Main body of a one-port OSFP cage: roof, sides, rear. 200,000 a year, −40 to +85 °C. Millimetres; distances run from the mouth, heights from the board.

- Module 22.58 × 13 in a port 22.88 wide, roof at 14.35. Stop it at 68.5 (55 N); catch its side pockets at 24, 4.5 high right, 8.1 left (125 N together); block an upside-down one at 70, mid-roof (55 N).
- Board: 1.15 plated holes, no solder, rows 23.13 apart, every 8 from 12 to 68, every 4 from 76 to 88; four, 5 apart, at 91.4.
- Floor piece: 0.25 thick, upper face 1.05 high, flanges ending at 73.3; flange windows 2 wide at 13, 39.6, 66.2, tops 4.8 high.
- Sink: boss 18 × 55.5, centred at 40.
- Clip: 0.3 plates, windows 2.3 wide at 27.9 and 50.5, lower edges 11.5 high, 9 N up each.
- Springs: 2.1 tabs at 10.3, roof 0 and ±8.8, sides ±3.75 about 7.7.

The walls must be springs, stops and pins at once, so I use half-hard stainless 304 strip, 0.25 thick with 760 MPa yield, from a progressive die.

- **Latches:** flaps lean in 4° over a length of 9. Pushed flush by the module they see about 560 MPa and spring back. Under a pull they are struts, and the pocket must support their tips.
- **Stops:** these lean back 4°, so the module bears near the root. A load at the tip would give 27.5 × 1.4/(4 × 0.25²/6) ≈ 920 MPa.
- **Key:** a blade 8 long, folded 1.2 down, takes the upside-down module edge on.
- **Pins:** 28, each 1.35 wide with an eye, squeeze into the 1.15 holes without solder. Shoulders set the height.
- **Lances:** barbs stand 0.3 out for the floor's 2 mm windows. Hooks stand 0.6 out and trap the clip's 0.3 plates with 0.05 to spare.

The rear wall's flaps wrap round and latch on the sides. The roof window gives the boss 0.15 a side.

The model, in FreeCAD:

```python
"""Top shell. The mouth is at y = 0; z = 0 is at the pin tips, 2.2 under the board's face."""

import math
import FreeCAD as App
import Part
from FreeCAD import Vector

T = 0.25
R = T  # inside bend radius
PORT_W, PORT_H = 22.88, 13.3  # OSFP cage
LENGTH = 91.5
FLOOR = 3.25
ROOF = FLOOR + PORT_H
MIDDLE = FLOOR + PORT_H / 2
BOARD = MIDDLE - 14.7 / 2 - 0.35  # the host board's face, 0.35 under the OSFP panel cut-out
WALL = (PORT_W + T) / 2  # middle plane of a side wall
SIDE = WALL + T / 2  # its outer face
LAP = WALL + T  # middle plane of the flanges and flaps that lie on it
ROOF_W = PORT_W - 2 * R  # flat between the bends
WALL_END = LENGTH - T - R
RELIEF = 0.4  # slot beside a bend
PLAY = 0.15  # round a tab in its window
OVER = 0.1  # travel past a barb, so that it always snaps in
SNUG = 0.05  # between a wall and what backs or traps it
ARCH = [(0, ROOF + T / 2), (WALL, ROOF + T / 2), (WALL, ROOF - 1)]
SWELL_Z = 1.25
PIN = [(0.25, 0, 0.2), (0.75, SWELL_Z, 1.5), (0.5, BOARD, 0)]
EYE_X, EYE_R, EYE_END_R = 0.42, 1.2, 0.15  # the eye follows the outline, so that the beams give before the walls do
EYE = [(0, 0.2, EYE_END_R), (EYE_X, SWELL_Z, EYE_R), (0, 2.9, EYE_END_R), (-EYE_X, SWELL_Z, EYE_R)]  # all round
SHOULDER = 2
FRONT_PINS = [12 + 8 * i for i in range(8)]
TAIL_PINS = [76 + 4 * i for i in range(4)]
CROSS_PINS = [-7.5 + 5 * i for i in range(4)]  # on the rear wall
WINDOW_Y, WINDOW_L, WINDOW_W, WINDOW_R = 40, 56, 18.3, 0.5
VENT_D, VENT_ROW, VENT_PITCH, VENT_Y = 2.5, 3.8, 4.4, 87.5
VENTS = [((i - 2 + row % 2 / 2) * VENT_PITCH, row) for row in range(5) for i in range(5 - row % 2)]
ROOF_VENTS = [(x, VENT_Y - row * VENT_ROW) for x, row in VENTS if row < 2 or abs(x) > VENT_PITCH]  # clear of the key
REAR_VENT_D, REAR_VENT_ROW, REAR_VENT_PITCH, REAR_VENT_Z = 3, 3.2, 3.6, 14.2
REAR_VENTS = [((i - 2.5 + row % 2 / 2) * REAR_VENT_PITCH, REAR_VENT_Z - row * REAR_VENT_ROW) for row in range(4) for i in range(6 - row % 2)]
STOP_Y, STOP_Z, STOP_H, STOP_OPEN_L, STOP_OPEN_H = 68.5, 6.4, 4, 2.9, 4.6
STOP_REACH, STOP_LEAN = 1.4, 4  # it leans back, so that the module's corner bears at its root
STOP = [(WALL, STOP_Y - 0.5), (WALL, STOP_Y + T / 2),
        (WALL - STOP_REACH, STOP_Y + T / 2 + STOP_REACH * math.tan(math.radians(STOP_LEAN)))]
KEY_Y, KEY_L, KEY_H = 70, 8, 1.2  # a blade, with roof all round its slot, that meets an upside-down module edge on
KEY = [(0.5, ROOF + T / 2), (0, ROOF + T / 2), (0, ROOF - KEY_H)]
KEY_OPEN_X = -1.6
LATCH_Y, LATCH_L, LATCH_W, LATCH_ANGLE, LATCH_R = 15, 9, 2.75, 4, 1  # root and lean
LATCH = [(WALL, LATCH_Y - RELIEF), (WALL, LATCH_Y),
         (WALL - LATCH_L * math.sin(math.radians(LATCH_ANGLE)), LATCH_Y + LATCH_L * math.cos(math.radians(LATCH_ANGLE)))]
LATCH_END, LATCH_OPEN = 24.6, 3.4
LATCH_Z = {1: 6.7, -1: 10.3}  # staggered
FLAP_Y, FLAP_TOP, FLAP_LOW = 83, 16, 14.9
REAR = [(WALL_END - 1, ROOF + T / 2), (LENGTH - T / 2, ROOF + T / 2), (LENGTH - T / 2, FLAP_TOP)]
FLAP = [(0, LENGTH - T / 2), (LAP, LENGTH - T / 2), (LAP, FLAP_Y + 0.8), (LAP + 0.4, FLAP_Y)]
FLAP_EYELET_Y, FLAP_EYELET_Z = 86, 6.7
SHEAR, DRAW_BACK = 0.02, math.tan(math.radians(45 / 2))  # a lance's end draws back from its cut by this share of its step
BARB_W, BARB_L, BARB_OUT = 1.6, 1.1, 0.3
BARB_Y, BARB_TOP = (13, 39.6, 66.2), 7
EYELET_W, EYELET_H = 2, 1.4  # the window that takes a barb
CLIP_Y, CLIP_T = 39.2, 0.3
CATCH_W, CATCH_OUT = 2, T + CLIP_T + SNUG
CATCH_L = 1
CATCH_Y, CATCH_Z = (CLIP_Y - 11.3, CLIP_Y + 11.3), 13.3
LANCES = [*[(y, BARB_TOP, 180, BARB_W, BARB_L, BARB_OUT) for y in BARB_Y],  # free end's y and z, turn from hanging down, width, length, step
          (FLAP_EYELET_Y + OVER, FLAP_EYELET_Z, -90, BARB_W, BARB_L, BARB_OUT),
          *[(y, CATCH_Z, 0, CATCH_W, CATCH_L, CATCH_OUT) for y in CATCH_Y]]
FLANGE_Y = 8.1
FLOOR_END = 73.3
NOSE_END, EAR_Y = FLANGE_Y - RELIEF, FLOOR_END - 1  # the floor's nose and ears stop under the walls' feet
TOE = 1.7  # the walls' toes bear on the floor's edges and keep the mouth open
FOOT, WALL_LOW = FLOOR + OVER, FLOOR + OVER + R
WALL_EDGE = [(0, FLOOR - T), (TOE, FLOOR - T), (TOE, FOOT), (NOSE_END, FOOT), (NOSE_END, WALL_LOW),
             (EAR_Y, WALL_LOW), (EAR_Y, FOOT), (FLOOR_END + PLAY, FOOT), (FLOOR_END + PLAY, BOARD), (WALL_END, BOARD)]
HOOK_Y, HOOK_L, HOOK_W = 10.1, 0.5, 2.4  # slots in the shells; the springs' tabs pass them and are folded forward
WIDE = {"width": 22.2, "fingers": 8, "pitch": 2.85, "hooks": (-8.8, 0, 8.8)}
NARROW = {"width": 12.3, "fingers": 5, "pitch": 2.5, "hooks": (-3.75, 3.75)}


def rounded(plane, corners, depth):
    """A closed outline with corners given as x, y and radius, extruded from the plane."""
    bends = []
    for i, (x, y, radius) in enumerate(corners):
        corner = Vector(x, y, 0)
        if not radius:
            bends.append([corner])
            continue
        back = (Vector(*corners[i - 1][:2]) - corner).normalize()
        ahead = (Vector(*corners[(i + 1) % len(corners)][:2]) - corner).normalize()
        half = back.getAngle(ahead) / 2
        start = corner + back * (radius / math.tan(half))
        end = corner + ahead * (radius / math.tan(half))
        middle = corner + (back + ahead).normalize() * (radius / math.sin(half) - radius)
        bends.append([start, middle, end])
    edges = []
    for before, bend in zip([bends[-1], *bends], bends):
        edges.append(Part.LineSegment(before[-1], bend[0]).toShape())
        if len(bend) == 3:
            edges.append(Part.Arc(*bend).toShape())
    solid = Part.Face(Part.Wire(edges)).extrude(Vector(0, 0, depth))
    solid.Placement = plane
    return solid


def strip(plane, path, width, radii=None):
    """A bent strip with its middle line on the plane, half its width to each side."""
    points = [Vector(*p) for p in path]
    legs = [(b - a).normalize() for a, b in zip(points, points[1:])]
    bends = [0, *[r + T / 2 for r in radii or [R] * (len(path) - 2)], 0]
    left, right = [], []
    for point, bend, before, after in zip(points, bends, [legs[0], *legs], [*legs, legs[-1]]):
        normals = Vector(-before.y, before.x, 0), Vector(-after.y, after.x, 0)
        step = (normals[0] + normals[1]) * (T / 2 / (1 + normals[0].dot(normals[1])))
        turn = math.copysign(T / 2, before.cross(after).z) if bend else 0
        left.append((point.x + step.x, point.y + step.y, bend - turn))
        right.append((point.x - step.x, point.y - step.y, bend + turn))
    start = plane * App.Placement(Vector(0, 0, -width / 2), App.Rotation())
    return rounded(start, left + right[::-1], width)


def level(z):
    """The horizontal plane at z."""
    return App.Placement(Vector(0, 0, z), App.Rotation())


def across(y, x=0):
    """The cross section at y, with its origin at x."""
    return App.Placement(Vector(x, y, 0), App.Rotation(Vector(1, 0, 0), 90))


def along(x, y=0):
    """The lengthwise section at x, with its origin at y."""
    return App.Placement(Vector(x, y, 0), App.Rotation(Vector(1, 1, 1), 120))


def both_sides(half):
    """A half path or outline, led in by its mirror image."""
    return [(-a, *rest) for a, *rest in half[::-1] if a] + [p for p in half if p[0]]


# Half of the rear wall, and its flap
flap = strip(level((BOARD + FLAP_TOP) / 2), FLAP, FLAP_TOP - BOARD)
flap = flap.cut(rounded(along(SIDE), [(FLAP_Y - T, FLAP_LOW, 0), (WALL_END, FLAP_TOP, 0), (FLAP_Y - T, FLAP_TOP, 0)], 1))
flap = flap.cut(Part.makeBox(1, EYELET_H, EYELET_W, Vector(SIDE, FLAP_EYELET_Y, FLAP_EYELET_Z - EYELET_W / 2)))

# Side wall, with its pins and openings
inside = PORT_W / 2
pins = FRONT_PINS + TAIL_PINS
wall = rounded(along(inside), [(y, z, 0) for y, z in [*WALL_EDGE, (WALL_END, ROOF - R), (0, ROOF - R)]], T)
wall = wall.fuse([Part.makeBox(T, SHOULDER, WALL_LOW - BOARD, Vector(inside, y - SHOULDER / 2, BOARD)) for y in FRONT_PINS])
wall = wall.fuse([rounded(along(inside, y), both_sides(PIN), T) for y in pins]).removeSplitter()
wall = wall.cut([rounded(along(inside, y), EYE, T) for y in pins])
wall = wall.cut([Part.makeBox(T, HOOK_L, HOOK_W, Vector(inside, HOOK_Y, MIDDLE + z - HOOK_W / 2)) for z in NARROW["hooks"]])
wall = wall.cut(Part.makeBox(T, STOP_OPEN_L, STOP_OPEN_H, Vector(inside, STOP[0][1], STOP_Z - STOP_OPEN_H / 2)))

# Forward stop, barbs and hooks
wall = wall.fuse(strip(level(STOP_Z), STOP, STOP_H))
for y, z, turn, width, length, out in LANCES:
    low, high = -DRAW_BACK * out, length + R
    place = App.Placement(Vector(WALL, y, z), App.Rotation(Vector(1, 0, 0), turn))
    slot = Part.makeBox(2 * T, width + SHEAR, high - low, Vector(-T, -(width + SHEAR) / 2, low))
    slot.Placement = place
    lance = strip(place * across(0), [(0, length + R), (0, length), (out, length - out), (out, 0)], width)
    wall = wall.cut(slot).fuse(lance)
half_shell = flap.fuse(wall.removeSplitter())
shell = half_shell.fuse(half_shell.mirror(Vector(0, 0, 0), Vector(1, 0, 0))).removeSplitter()

# Roof, with the window, vents and key
key_middle = KEY_Y + KEY_L / 2
window = [(WINDOW_W / 2, WINDOW_Y - WINDOW_L / 2, WINDOW_R), (WINDOW_W / 2, WINDOW_Y + WINDOW_L / 2, WINDOW_R)]
shell = shell.fuse(strip(across(WALL_END / 2), both_sides(ARCH), WALL_END))
shell = shell.fuse(strip(along(0), REAR, ROOF_W)).removeSplitter()
shell = shell.cut(rounded(level(ROOF), both_sides(window), T))
shell = shell.cut(Part.makeBox(KEY[0][0] - KEY_OPEN_X, KEY_L + 2 * RELIEF, T, Vector(KEY_OPEN_X, KEY_Y - RELIEF, ROOF)))
shell = shell.cut([Part.makeBox(HOOK_W, HOOK_L, T, Vector(x - HOOK_W / 2, HOOK_Y, ROOF)) for x in WIDE["hooks"]])
shell = shell.cut([Part.makeCylinder(VENT_D / 2, T, Vector(x, y, ROOF)) for x, y in ROOF_VENTS])
shell = shell.fuse(strip(across(key_middle), KEY, KEY_L))

# Pins and vents of the rear wall
shell = shell.fuse([rounded(across(LENGTH, x), both_sides(PIN), T) for x in CROSS_PINS]).removeSplitter()
shell = shell.cut([rounded(across(LENGTH, x), EYE, T) for x in CROSS_PINS])
shell = shell.cut([Part.makeCylinder(REAR_VENT_D / 2, T, Vector(x, LENGTH, z), Vector(0, -1, 0)) for x, z in REAR_VENTS])

# Latch flaps, leaning into the port
for side, z in LATCH_Z.items():
    opening = Part.makeBox(SIDE, LATCH_END - LATCH[0][1], LATCH_OPEN,
                           Vector(min(0, side * SIDE), LATCH[0][1], z - LATCH_OPEN / 2))
    latch = strip(level(z), [(side * x, y) for x, y in LATCH], LATCH_W, radii=[LATCH_R])
    shell = shell.cut(opening).fuse(latch)

result = shell.removeSplitter()
Part.show(result)
```
